A micro servo sits in the window of a carrying plate, and this part presses its ears against that plate so that the servo can't back out; the window itself takes the torque. The case is 22.8 × 12.2 mm, and the ears are 2.5 mm thick and span 32.3 mm along it. Two M3 screws stand 9.75 mm to either side of the case's centre, across its width, and are seated to about 8 N each. A flat lead, 3.6 mm wide and 1.2 mm thick, leaves one end of the case behind the ears, and the part must slide on over it. In one position, a passage for a key begins 13.5 mm from the case's long centre line. Five go into each desktop robot arm, so 1,500 are needed a year.

A flat frame round the case is enough, since only the ears need pressing. It is laser-cut from 3 mm acrylic, 33 × 26 mm with 7 mm corners. The length covers both ears, and the width stays 0.5 mm clear of the key's passage on each side.

The window is 23.2 × 12.3 mm. A notch in one end, 5 mm wide and 1.5 mm deep, lets the lead through.

The ears hold the frame 2.5 mm off the carrying plate, so each long side bends like a beam under its screw. At the 3.2 mm hole 3.65 mm of width is left, and the stress is about (8 × 23.2/4) / (3.65 × 3²/6) = 8.5 MPa. That is kept low because acrylic crazes under lasting stress. It also means that the screws must only be seated.

The model, in FreeCAD:

```python
"""Servo collar."""

import FreeCAD as App
import Part
from FreeCAD import Vector

T = 3  # cast acrylic sheet, picked to measure 2.9 to 3.05
CLEAR_D = 3.2  # M3 passes
WINDOW = (23.2, 12.3)
LEAD_NOTCH = (1.5, 5)
COLLAR = (33, 26, 7)  # length, width, corner radius
COLLAR_SCREW_PITCH = 19.5


def plate(length, width, x=0):
    """A block of the sheet's thickness, centred on (x, 0)."""
    return Part.makeBox(length, width, T, Vector(x - length / 2, -width / 2, 0))


def holes(d, *places):
    """Cutters for round holes through the sheet."""
    return [Part.makeCylinder(d / 2, T, Vector(x, y, 0)) for x, y in places]


def collar_window():
    window = plate(*WINDOW)
    notch = plate(2 * LEAD_NOTCH[0], LEAD_NOTCH[1], WINDOW[0] / 2)
    return window.fuse(notch).removeSplitter()


length, width, corner_radius = COLLAR
collar = plate(length, width)
corners = [e for e in collar.Edges if abs(e.CenterOfMass.z - T / 2) < 1e-6]
collar = collar.makeFillet(corner_radius, corners)
collar = collar.cut(collar_window())
for hole in holes(CLEAR_D, (0, -COLLAR_SCREW_PITCH / 2), (0, COLLAR_SCREW_PITCH / 2)):
    collar = collar.cut(hole)

result = collar.removeSplitter()
Part.show(result)
```
